Between a small motor and a brush roller, one intermediate double gear is needed. Heights are from the lower of two stop faces, which are 10 mm apart.

- It turns on a fixed 2 mm steel pin.
- Input: an acetal pinion of module 0.7 with 12 teeth, profile shift +0.3, 18.9 mm away, at heights 5.3 to 9.9 mm.
- Output: an acetal gear of module 0.8 with 32 teeth, profile shift -0.3, 18.4 mm away, at heights 0.1 to 4.6 mm.
- All teeth have a 20° pressure angle.
- The case leaves a radius of 15.8 mm round the pin. The lid's bearing boss for the output gear, at heights 8.4 to 10.4 mm, leaves 15.5 mm.
- The output gear turns at 1,200 rpm, with 0.05 N m in use and 0.15 N m when the brush jams.
- The case is greased and closed; noise matters in a home.
- Supply 60,000 a year.

The centre distances fix the teeth: 42 of module 0.7 for the input and 14 of module 0.8 for the output. The shifts are -0.3 and +0.3, opposite to the mating gears, and the positive shift thickens the small pinion's roots.

In a jam the pinion carries 0.15 × 14 / 32 = 0.066 N m, or 12 N at its 5.6 mm pitch radius. Over 4.5 mm of engaged width that is about 10 MPa, well within PA6. PA6 also runs more quietly and with less wear against acetal than acetal against itself.

Both gears are moulded as one piece, 9.8 mm long, with 0.1 mm free at each stop face. The bore is 2.2 mm for the 2 mm pin. The large gear is 4.6 mm wide, with its web thinned to 2.4 mm, which evens out the cooling and keeps the teeth round. Its tip clears the case by 0.6 mm, and the lid's bearing boss by 0.3 mm.

The part in build123d (millimetres):

```python
"""Roller cluster gear. z = 0 lies 2.4 below the lower stop face."""

import math
from build123d import *

DRAFT = 0.6
PLAY = 0.2  # of the bore on the pin
SIDES = (1, -1)  # left, right
SHIFT, BACKLASH = 0.3, 0.08  # in modules
LAYER_A, LAYER_B = (2.5, 7), (7.7, 12.3)  # the two planes of gears in a case
PIN_D = 2
ROLLER_STAGES = [(0.7, 12, 42), (0.8, 14, 32)]  # 8 to 1


def polar(r, angle, at=(0, 0)):
    return at[0] + r * math.cos(math.radians(angle)), at[1] + r * math.sin(math.radians(angle))


def disc(r, at=(0, 0)):
    return Pos(*at) * Face(Wire.make_circle(r))


PLANES = {"z": (Plane.XY, 1), "x": (Plane.YZ, 1), "y": (Plane.XZ, -1)}


def prism(outline, start, end, draft=DRAFT, along="z"):
    """The outline extruded from start to end, narrowing by the draft."""
    (plane, sign), solids = PLANES[along], []
    for face in outline.faces():
        way = Vector(0, 0, sign * (end - start))
        solid = Solid.extrude(Pos(0, 0, sign * start) * face, way)
        if draft:
            solid = solid.draft([f for f in solid.faces() if abs(f.normal_at().Z) < 1e-6], Plane((0, 0, sign * start), z_dir=way), draft)
        solids.append(plane.location * solid)
    return Part(solids)


def rod(d, start, end, at=(0, 0), draft=DRAFT, along="z"):
    return prism(disc(d / 2, at), start, end, draft, along)


def pad(outline, start, end, draft=DRAFT, along="z"):
    add(prism(outline, start, end, draft, along))


def holes(d, start, end, places=((0, 0),), draft=DRAFT, along="z"):
    add([rod(d, start, end, at, draft, along) for at in places], mode=Mode.SUBTRACT)


def cut(*shapes):
    add(list(shapes), mode=Mode.SUBTRACT)


def gear_outline(module, teeth, pinion):
    """Involute teeth of 20 degrees. A pinion has a tooth on +x, a wheel a gap."""
    shift, alpha, pitch = SHIFT if pinion else -SHIFT, math.radians(20), module * teeth / 2
    base, root, tip = pitch * math.cos(alpha), pitch - module * (1.25 - shift), pitch + module * (shift + (0.9 if pinion else 1))
    involute = lambda a: math.tan(a) - a
    half = lambda r: math.degrees((math.pi / 2 + 2 * shift * math.tan(alpha) - BACKLASH) / teeth + involute(alpha) - involute(math.acos(min(base / r, 1))))
    radii, edges = (max(root, base), (max(root, base) + tip) / 2, tip), []
    for k in range(teeth):
        middle = (k + (0 if pinion else 0.5)) * 360 / teeth
        for s in SIDES:
            edges.append(Edge.make_three_point_arc(*(polar(r, middle + s * half(r)) for r in radii)))
            if root < base:
                edges.append(Edge.make_line(polar(root, middle + s * half(root)), polar(base, middle + s * half(base))))
        edges.append(Edge.make_line(polar(tip, middle - half(tip)), polar(tip, middle + half(tip))))
        edges.append(Edge.make_line(polar(root, middle + half(root)), polar(root, middle + 360 / teeth - half(root))))
    return Face(Wire(edges))


def toothed_wheel(stage, layer, hub_r):
    """Rim and hub, with a thinner web between them."""
    module, _, teeth = stage
    web = disc(module * (teeth / 2 - 1.55) - 1.9) - disc(hub_r)
    pad(gear_outline(module, teeth, False), *layer, 0)
    cut(prism(web, layer[0], layer[0] + 1.1, 0), prism(web, layer[1] - 1.1, layer[1], 0))


def cluster(driven, driving, wheel_outboard):
    """A wheel of one stage and the pinion of the next, on one pin."""
    with BuildPart() as gear:
        toothed_wheel(driven, LAYER_B if wheel_outboard else LAYER_A, driving[0] * (driving[1] / 2 + 1.5))
        pad(gear_outline(driving[0], driving[1], True), *((LAYER_A[0], LAYER_B[0]) if wheel_outboard else (LAYER_A[1], LAYER_B[1])), 0)
        holes(PIN_D + PLAY, LAYER_A[0], LAYER_B[1], draft=0)
    return gear.part


result = cluster(*ROLLER_STAGES, True)
```
